This is the upper cover of a small robot's body; it also steadies four leg servos. Datum: middle of the body's underside, x sideways, y forward, z up.

- Sits on a base of 103 x 80 mm, corners R3, top at z 6. M2.5 screws come from below at (±45.5, ±17), in conical seats 7 mm wide and 0.8 deep.
- Servos are already in place: cases 12.6 wide, z 6.2 to 29.8, at y ±27.5, out to x ±51.2, with output bosses on to x ±56.3. Upper lugs: x 44 to 47, up to z 34.8. Hold each against 13 N along y.
- Legs swing past at x ±53.5.
- A plate frame bolts on at z 35, M2.5 at (±39, ±35), from inside.
- Battery, x ±23, y 21 to 37, top at z 32: keep it upright and shielded from the servos.
- Switch and USB board: right side, y ±12.5, up to z 15.
- Rear: cable entry, and a flat for tape at x -47.7 to -31.7.
- A 9.9 x 4 plug passes the roof at (-40, 3).
- 100 a year; must lift off for service.

The shell has to drop over four fixed servos and then hold their tops. At 100 a year a PETG print does this without a mould. It is printed on its roof, so the cavity is open upward; only the sill of the rear cable window needs support.

The servo windows are 13.2 mm wide and open at the bottom edge, so the cases slide in from below. Each upper lug enters a 3.2 mm slot through the roof, led in by chamfers. Two crush ribs stand 12.5 mm apart against the 12.6 mm lug and take its 13 N without screws.

Walls are 2 mm and the roof 1.6; beside the servos the wall is 4.4 mm, out to the base's outline. Four 7 mm pillars take inserts for the base screws, and their conical ends centre the shell. A 40 mm rib under the roof keeps the battery upright. Two 1.6 mm screens stand in the gaps between battery and front servos.

The part in FreeCAD (millimetres):

```python
"""Body shell. Cap of the body. It is lowered over the servos and grips their upper lugs in its roof."""

import math
import FreeCAD as App
import Part
from FreeCAD import Vector

HIP_Y, HIP_UP = 27.5, 12  # hips from the body's middle and above its underside
BODY_L, BODY_W, BODY_H, BODY_R, BASE_T = 103, 80, 35, 3, 6
WALL, ROOF = 2, 1.6
SERVO_WALL, SERVO_WALL_FROM = 4.5, 13.5
LUG_X = BODY_L / 2 - SERVO_WALL  # the servos' lugs bear here
LUG_PLAY, WINDOW_LEAD, SLOT_LEAD = 0.1, 1, 0.5  # each side of an upper lug, and the chamfers that lead the shell over it
GRIP_RIB_D, GRIP_RIB_H, GRIP_RIB_LEAD, LUG_GRIP = 1.6, 3.2, 2, 0.05
WINDOW_Z, WINDOW_L = (22, 32), (48, 62)  # wire window in the rear wall: bottom, top
SHELL_SCREWS = [(s * 45.5, t * 17) for s in (-1, 1) for t in (-1, 1)]
BOSS_D, SPIGOT_H = 7, 0.8
CORNER_POST_X = 44
SERVICE_W, SERVICE_TOP = 26.4, 16.4  # opening for switch and USB in the right wall
ROOF_PORT_X, ROOF_PORT = -40, (6, 11)
SERVO_L = 23.6
SERVO_W = 12.6
SERVO_MID = 6  # middle of the case from the output
LUG_T = 3
LUG_HOLES = (30, 7.5)
SERVO_WINDOW = (SERVO_L + 0.4, SERVO_W + 0.6)
BATTERY = (46, 16, 29.5)  # two-cell pack on edge
POCKET = (BATTERY[0] + 1, BATTERY[1] + 1.8)  # the pack, taped to the floor and pressed by the roof's pad, may swell by 11%
POCKET_LEAD = 0.6
BATTERY_Y = BODY_W / 2 - WALL - POCKET[1] / 2
RIB_T, RIB_H, RIB_L = 1.6, 6, 40  # the battery's keeper under the roof
SCREEN_X = 24.5  # a wall with air on both sides parts each front servo from the pack
FRAME_SCREWS = [(s * 39, t * 35) for s in (-1, 1) for t in (-1, 1)]  # from inside the shell, so the panel stays in
ROOF_BOSS_H = 1
RIBBON_Y = 3
INSERT_L = {2: 3, 2.5: 4}
INSERT_WALL = 0.5
SIDES = (-1, 1)  # left, right
CORNERS = [(s, t) for s in SIDES for t in (-1, 1)]  # side; rear or front
X, Y, Z = Vector(1, 0, 0), Vector(0, 1, 0), Vector(0, 0, 1)


def row(count, pitch):
    return [(k - (count - 1) / 2) * pitch for k in range(count)]


def block(length, width, height, x=0, y=0, z=0):
    """Box centred on x and y, standing on z."""
    return Part.makeBox(length, width, height, Vector(x - length / 2, y - width / 2, z))


def prism(points, direction):
    return Part.Face(Part.makePolygon(points + points[:1])).extrude(direction)


def rounded(shape, radius, axis):
    """Fillet the edges parallel to the axis."""
    edges = [e for e in shape.Edges if e.tangentAt(e.FirstParameter).cross(axis).Length < 1e-6]
    return shape.makeFillet(radius, edges)


def screw_boss(x, y, height):
    """Round boss that runs out into the side wall."""
    r, wall = BOSS_D / 2, math.copysign(BODY_L / 2, x)
    arc = Part.Arc(Vector(x, y - r, 0), Vector(x - math.copysign(r, x), y, 0), Vector(x, y + r, 0)).toShape()
    sides = Part.makePolygon([Vector(x, y + r, 0), Vector(wall, y + r, 0), Vector(wall, y - r, 0), Vector(x, y - r, 0)])
    return Part.Face(Part.Wire([arc] + sides.Edges)).extrude(Z * height)


inside, lintel = BODY_H - ROOF, HIP_UP + SERVO_MID + SERVO_WINDOW[0] / 2
outer, inner = LUG_X + LUG_PLAY, LUG_X - LUG_T - LUG_PLAY
funnel = [(outer + WINDOW_LEAD, lintel), (outer, lintel + WINDOW_LEAD), (outer, BODY_H), (inner, BODY_H), (inner, inside + SLOT_LEAD), (inner - SLOT_LEAD, inside), (inner - SLOT_LEAD, lintel)]
keeper, front = BATTERY_Y - POCKET[1] / 2, BODY_W / 2 - WALL

shell = rounded(block(BODY_L, BODY_W, BODY_H - BASE_T, z=BASE_T), BODY_R, Z)
cavity = block(2 * outer, 2 * HIP_Y + SERVO_WINDOW[1], inside).multiFuse([
    rounded(block(2 * CORNER_POST_X, BODY_W - 2 * WALL, inside), 1, Z),
    block(BODY_L - 2 * WALL, 2 * SERVO_WALL_FROM, inside),
]).removeSplitter()
cavity = cavity.cut([screw_boss(x, y, inside) for x, y in SHELL_SCREWS])
shell = shell.cut(cavity)

shell = shell.multiFuse([Part.makeCone(BOSS_D / 2 - SPIGOT_H - 0.2, BOSS_D / 2 - 0.2, SPIGOT_H, Vector(x, y, BASE_T - SPIGOT_H)) for x, y in SHELL_SCREWS]).removeSplitter()
shell = shell.cut([Part.makeCylinder(2.5 / 2 + INSERT_WALL, INSERT_L[2.5] + 2, Vector(x, y, BASE_T - SPIGOT_H)) for x, y in SHELL_SCREWS])

# the battery's keeper, with its lead-in
profile = [(keeper, inside), (keeper - RIB_T, inside), (keeper - RIB_T, inside - RIB_H), (keeper - POCKET_LEAD, inside - RIB_H), (keeper, inside - RIB_H / 2)]
shell = shell.fuse(prism([Vector(-RIB_L / 2, y, z) for y, z in profile], X * RIB_L)).removeSplitter()
# and the front wall's
profile = [(front, BASE_T), (front + POCKET_LEAD, BASE_T), (front, BASE_T + RIB_H / 2)]
shell = shell.cut(prism([Vector(-POCKET[0] / 2, y, z) for y, z in profile], X * POCKET[0]))

screen_w, screen_h = BODY_W / 2 - WALL - HIP_Y + SERVO_W / 2, inside - BASE_T - 0.4
shell = shell.multiFuse([block(RIB_T, screen_w, screen_h, s * (SCREEN_X + RIB_T / 2), front - screen_w / 2, inside - screen_h) for s in SIDES]).removeSplitter()

for s, t in CORNERS:
    shell = shell.cut(block(2 * SERVO_WALL + 1, SERVO_WINDOW[1], SERVO_WINDOW[0], s * BODY_L / 2, t * HIP_Y, lintel - SERVO_WINDOW[0]))
    # the upper lug's slot and its lead-ins
    shell = shell.cut(prism([Vector(s * x, t * HIP_Y - SERVO_WINDOW[1] / 2, z) for x, z in funnel], Y * SERVO_WINDOW[1]))
    # spare holes over the upper lug
    shell = shell.cut([Part.makeCylinder(2 / 2, SERVO_WALL + 0.5, Vector(s * BODY_L / 2, t * HIP_Y + y, HIP_UP + SERVO_MID + LUG_HOLES[0] / 2), Vector(-s, 0, 0)) for y in row(2, LUG_HOLES[1])])
    # crush ribs
    for y in row(2, SERVO_W + GRIP_RIB_D - 2 * LUG_GRIP):
        foot = Vector(s * (LUG_X - LUG_T / 2), t * HIP_Y + y, BODY_H - GRIP_RIB_H)
        rib = Part.makeCylinder(GRIP_RIB_D / 2, GRIP_RIB_H, foot)
        lead = Part.makeCone(GRIP_RIB_D / 4, GRIP_RIB_D / 2, GRIP_RIB_LEAD, foot - Z * GRIP_RIB_LEAD)
        shell = shell.fuse(rib.fuse(lead)).removeSplitter()

profile = [(-WINDOW_L[0] / 2, WINDOW_Z[0]), (WINDOW_L[0] / 2, WINDOW_Z[0]), (WINDOW_L[1] / 2, WINDOW_Z[1]), (-WINDOW_L[1] / 2, WINDOW_Z[1])]
window = prism([Vector(x, -BODY_W / 2, z) for x, z in profile], Y * WALL)
shell = shell.cut(rounded(window, 1, Y))
shell = shell.cut(block(2 * WALL + 1, SERVICE_W, SERVICE_TOP, BODY_L / 2))
shell = shell.cut(rounded(block(*ROOF_PORT, ROOF, ROOF_PORT_X, RIBBON_Y, inside), 1.5, Z))

shell = shell.multiFuse([Part.makeCylinder(BOSS_D / 2, ROOF_BOSS_H, Vector(x, y, inside - ROOF_BOSS_H)) for x, y in FRAME_SCREWS]).removeSplitter()
shell = shell.cut([Part.makeCylinder(2.9 / 2, ROOF + ROOF_BOSS_H, Vector(x, y, inside - ROOF_BOSS_H)) for x, y in FRAME_SCREWS])

result = shell.removeSplitter()
Part.show(result)
```
